A desktop solar beetle needs its feelers: one each side, 4,000 a year, purely for looks. They should sweep forward, outward and back, and reach at least 25 mm from the beetle's centre line.

Take the panel's front edge, on the centre line at the trunk's upper face, as datum. The root lies on that face, butts against the panel's edge 3.1 to the side, and points forward. It is bedded there in glue for about 4 mm. An eye, a disc 8 across, sits over it with its underside 1.2 above the face and its centre 5.85 out and 4.8 ahead; the feeler has to pass below.

The shipping box leaves 35 to each side, 25 ahead and 6 above the face. The beetle is nose-heavy and shakes hard, so keep each feeler under 0.1 g. Assemblers will set the final upward tilt by hand, and it must stay where they put it.

A part that is set by hand and has to stay put wants a soft metal core, and a white skin saves painting. Ordinary PVC-insulated hook-up wire, 0.9 mm over the insulation, has both. It is curled over a mandrel with its insulation on.

The first 3.2 mm is straight, to lie in the glue with its end square against the panel. At 0.9 mm thick it leaves 0.3 mm under the eye before it is tilted. Then it curls through 156 degrees at a radius of 13.5 mm and ends in 2 mm of straight wire. Laid flat, that reaches about 30 mm from the centre line and 17 mm ahead of the panel, inside the box on both counts.

The wire is 42 mm long and weighs about 0.08 g, copper included. The curl lies in one plane, so the same piece turned over serves the other side, and one mandrel makes both.

The part in CadQuery (millimetres):

```python
"""Antenna. Hook-up wire that runs from its root toward -y, which is forward, then curls round toward +x.

The origin is the middle of the root's end, 3.1 to the side of the brief's datum and 0.45 above it. The wire is drawn flat, before its tilt."""

import math

import cadquery as cq

ANTENNA_D = 0.9
ANTENNA_ROOT, ANTENNA_RADIUS, ANTENNA_CURL, ANTENNA_TIP = 3.2, 13.5, 156, 2


def bow(angle):
    """The point on the curl, this many degrees on from the root."""
    a = math.radians(angle)
    return (ANTENNA_RADIUS * (1 - math.cos(a)), -ANTENNA_ROOT - ANTENNA_RADIUS * math.sin(a))


wire = (
    cq.Workplane("XY")
    .moveTo(0, 0)
    .lineTo(0, -ANTENNA_ROOT)
    .threePointArc(bow(ANTENNA_CURL / 2), bow(ANTENNA_CURL))
    .polarLine(ANTENNA_TIP, ANTENNA_CURL - 90)
)

result = cq.Workplane("XZ").circle(ANTENNA_D / 2).sweep(wire)
```
